Power enters an RF matching network through an N jack on its rear panel. Behind the panel, this part surrounds the conductor and screens the board that measures it. Origin: the jack's axis at the panel's inner face; x right seen from behind, y up, depth into the box, in mm.
- A 7 mm rod runs along the axis; with air round it, the line must stay at 50 ohm.
- Jack screws, M3 on an 18.2 mm square, come through the panel and reach 6 mm in. The cable may pull with 100 N.
- An insulating bush closes the inner end: 15.8 mm spigot, 3.5 mm long. Its two M3 screws use one diagonal of the same square and reach 6 mm in.
- Panel screws: M3 at x ±15, y 57. Room ends at y 65.
- Board, 38 x 36 x 1.6 mm, centre y 33.5, M3 at x ±15; its 9 mm tongue reaches in to y 8.5.
- Cable gland M8 x 1.25 on the -x side, y 44.5, depth 7.5.
- Yearly need: 400.

The bore comes first, because it is half of the transmission line. Round a 7 mm rod, 16 mm gives 138 x log(16/7) = 49.5 ohm. The bush's spigot fits the same bore with 0.1 mm of play all round.

I mill the housing from 6061-T6 plate, 54 x 78 x 14 mm. Jack screws and bush screws share through threads from opposite faces; at 6 mm each they would meet in anything under 12 mm, and 14 mm keeps them 2 mm apart. The jack's screws grip this block behind the panel, so the thin sheet needs no threads. The cable's pull is 100/4 = 25 N on each.

The board rests on ledges 5 mm deep, and a channel 11 mm wide lets its tongue reach the bore. The pocket is 10 mm deep under the board and 12 mm at the cable's solder joints, with a 2 mm floor left. The panel closes the open side. The M8 thread for the gland enters that deepest part, and the bare, conversion-coated metal earths the cable's screen.

The part in FreeCAD (millimetres):

```python
"""Input sensor housing."""

import FreeCAD as App
import Part
from FreeCAD import Vector

T = 2
CORNER_R = 3
GLAND_D = 8
GLAND_CORE = 6.8
GLAND_TAP = 10
HOUSING_T, LEDGE_DEEP, POCKET_DEEP, POCKET_W, POCKET_R, CABLE_DEEP = 14, 5, 10, 23, 3.5, 7.5
INPUT_HOUSING = (54, -17, 61)
SENSOR_W, SENSOR_L, TONGUE_W, TONGUE_L, SENSOR_HOLES, SENSOR_WIRES = 38, 36, 9, 7, 30, 36
SENSOR_MID = TONGUE_L + SENSOR_L / 2
JACK_HOLES = 18.2
HOUSING_SCREWS = ((-15, 57), (15, 57))
LINE_D = 16
LEFT = Vector(-1, 0, 0)
RIGHT = Vector(1, 0, 0)
DOWN = Vector(0, 0, -1)


def corners(a, b=None, at=(0, 0)):
    return [(at[0] + i * a / 2, at[1] + j * (b or a) / 2) for j in (1, -1) for i in (-1, 1)]


def cable_mouth(width, bore, way):
    """Where the cable leaves the side of a sensor housing."""
    return Vector(way.x * width / 2, bore / 2 + 0.5 + SENSOR_WIRES, -CABLE_DEEP)


INPUT_MOUTH = cable_mouth(INPUT_HOUSING[0], LINE_D, LEFT)


def holes(places, d, depth, way=DOWN):
    return [Part.makeCylinder(d / 2, depth, Vector(*p), way) for p in places]


def gland_holes(places, depth, way):
    return holes(places, GLAND_CORE, depth, way) + holes(places, GLAND_D, GLAND_TAP, way)


def rounded_block(y, width, length, depth, radius):
    """A block with rounded upright edges, its top at z = 0 and its middle at y."""
    block = Part.makeBox(width, length, depth, Vector(-width / 2, y - length / 2, -depth))
    upright = [e for e in block.Edges if e.BoundBox.ZLength > depth / 2]
    return block.makeFillet(radius, upright)


def sensor_pockets(bore):
    """Each pocket's middle y, width, length and depth."""
    tip = bore / 2 + 0.5
    return {"seat of the board": (tip + SENSOR_MID, SENSOR_W + 2, SENSOR_L + 2, LEDGE_DEEP),
            "room for its parts": (tip + SENSOR_MID, POCKET_W, SENSOR_L + 2, POCKET_DEEP),
            "channel for its tongue": (tip + TONGUE_L / 2, TONGUE_W + 2, 3 * TONGUE_L, POCKET_DEEP),
            "room for its wires": (tip + SENSOR_WIRES + 1, SENSOR_W + 2, 14, HOUSING_T - T)}


def sensor_screws(bore):
    return [(i * SENSOR_HOLES / 2, bore / 2 + 0.5 + SENSOR_MID) for i in (-1, 1)]


def sensor_housing(width, start, end, bore):
    housing = rounded_block((start + end) / 2, width, end - start, HOUSING_T, CORNER_R)
    for y, w, length, depth in sensor_pockets(bore).values():
        housing = housing.cut(rounded_block(y, w, length, depth, POCKET_R))
    for hole in holes(sensor_screws(bore), 3, HOUSING_T):
        housing = housing.cut(hole)
    return housing.removeSplitter()


housing = sensor_housing(*INPUT_HOUSING, LINE_D)
cuts = holes([(0, 0)], LINE_D, HOUSING_T)
cuts += gland_holes([INPUT_MOUTH], INPUT_HOUSING[0] / 2, RIGHT)
cuts += holes([*corners(JACK_HOLES), *HOUSING_SCREWS], 3, HOUSING_T)
for tool in cuts:
    housing = housing.cut(tool)

result = housing.removeSplitter()
Part.show(result)
```
